In the turret, shoulder and elbow of a robot arm, a bronze wheel must slip when the arm is struck, and pairs of these rings do the gripping: they slide along a splined shaft and wedge into the wheel from both sides, in grease with a friction of about 0.1. The shaft, of 7075-T6 aluminium, is 50 mm across with eight grooves, 9 mm wide, whose floors lie 22.6 mm from the axis; under the outer 1.5 mm of the ring next to the spring it drops to 45 mm, so that the spring can follow wear. The wheel's hollow seats are 80 mm at the mouth and will be cut to whatever taper is chosen, and each ring has 5.5 mm of length. At the shoulder a 10 kN spring must give 375 N m, in the other two joints 5 kN must give 190, and 360 rings are used a year.

The taper follows from the torque. Two rings give 2 × 0.1 × F × r / sin(angle), with a mean radius of 39.4 mm. For 375 N m from 10 kN, the sine is 0.21, or 12 degrees. The same angle gives 190 N m from 5 kN, so one ring serves all three joints. Its tangent is twice the friction, so the ring lets go again and doesn't jam.

It tapers from 80 to 77.7 mm over its 5.5 mm. Eight inner teeth, 8.9 mm wide, leave 0.1 mm of play in the grooves so that the ring can follow the spring. At 190 N m a ring, each tooth carries about 1 kN. Its flank meets the groove's over a height of 1.9 mm and, in the ring next to the spring, a length of only 4 mm, which makes 132 MPa.

That suits 42CrMo4, which also runs well against bronze, and the shaft's aluminium, which yields at about 500 MPa, bears it too. The ring is turned and broached, and its taper ground.

CAD program (build123d, mm):

```python
"""Steel cone."""

from math import radians, tan
from build123d import *

CENTRE = [(0, 0)]
UP = (0, 0, 1)
PIVOT_BEARING = (50, 72, 12)
CONE_D = 80
CONE_T = 5.5
STEEL_CONE_ANGLE = 12
SPLINE_ANGLES = range(0, 360, 45)
SPLINE_W = 9
SPLINE_FLOOR = 22.6
SPLINE_PLAY = 0.1
ALONG_Z = Plane.XY


def disc(d, spots=CENTRE):
    with BuildSketch() as sketch:
        with Locations(*spots):
            Circle(d / 2)
    return sketch.sketch


def outline(corners, ease=fillet):
    with BuildSketch() as sketch:
        Polygon(*[corner[:2] for corner in corners], align=None)
        for x, y, size in (corner for corner in corners if len(corner) == 3 and corner[2]):
            ease(sketch.vertices().sort_by_distance((x, y, 0))[0], size)
    return sketch.sketch


def rect(x0, x1, y0, y1, r=0):
    return outline([(x0, y0, r), (x1, y0, r), (x1, y1, r), (x0, y1, r)])


def blend(r, *shapes, less=()):
    """Shapes merged into one, with every corner that is left rounded."""
    with BuildSketch() as sketch:
        for shape in shapes:
            add(shape)
        for shape in less:
            add(shape, mode=Mode.SUBTRACT)
    ends = [(edge @ end, edge % end) for edge in sketch.edges() for end in (0, 1)]
    corners = [a for a, way in ends if any((a - b).length < 1e-4 and abs(way.dot(other)) < 0.999 for b, other in ends)]
    if not (r and corners):
        return sketch.sketch
    with BuildPart() as slab:
        extrude(sketch.sketch, 1, UP)
        fillet([edge for edge in slab.edges().filter_by(Axis.Z) if any(edge.distance_to(corner) < 1e-4 for corner in corners)], r)
    return Sketch([Pos(0, 0, -1) * slab.faces().sort_by(Axis.Z)[-1]])


def pad(sketch, start, end, plane=ALONG_Z, mode=Mode.ADD):
    extrude(plane.offset(start) * sketch, amount=end - start, dir=plane.z_dir, mode=mode)


def pocket(sketch, start, end, plane=ALONG_Z):
    pad(sketch, start, end, plane, Mode.SUBTRACT)


def turned(section, mode=Mode.ADD):
    """Revolves corners (radius, z) about Z."""
    revolve(Plane.XZ * outline(section, chamfer), Axis.Z, mode=mode)


def cone_bore():
    half = (SPLINE_W - SPLINE_PLAY) / 2
    teeth = [Rot(0, 0, angle) * rect(SPLINE_FLOOR + SPLINE_PLAY, 30, -half, half) for angle in SPLINE_ANGLES]
    return blend(0, disc(PIVOT_BEARING[0] + SPLINE_PLAY), less=teeth)


def cone_taper(angle):
    return [(CONE_D / 2, 0), (CONE_D / 2 - CONE_T * tan(radians(angle)), CONE_T)]


angle = STEEL_CONE_ANGLE

with BuildPart() as cone:
    turned([(0, 0), *cone_taper(angle), (0, CONE_T)])
    pocket(cone_bore(), 0, CONE_T)

result = cone.part
```
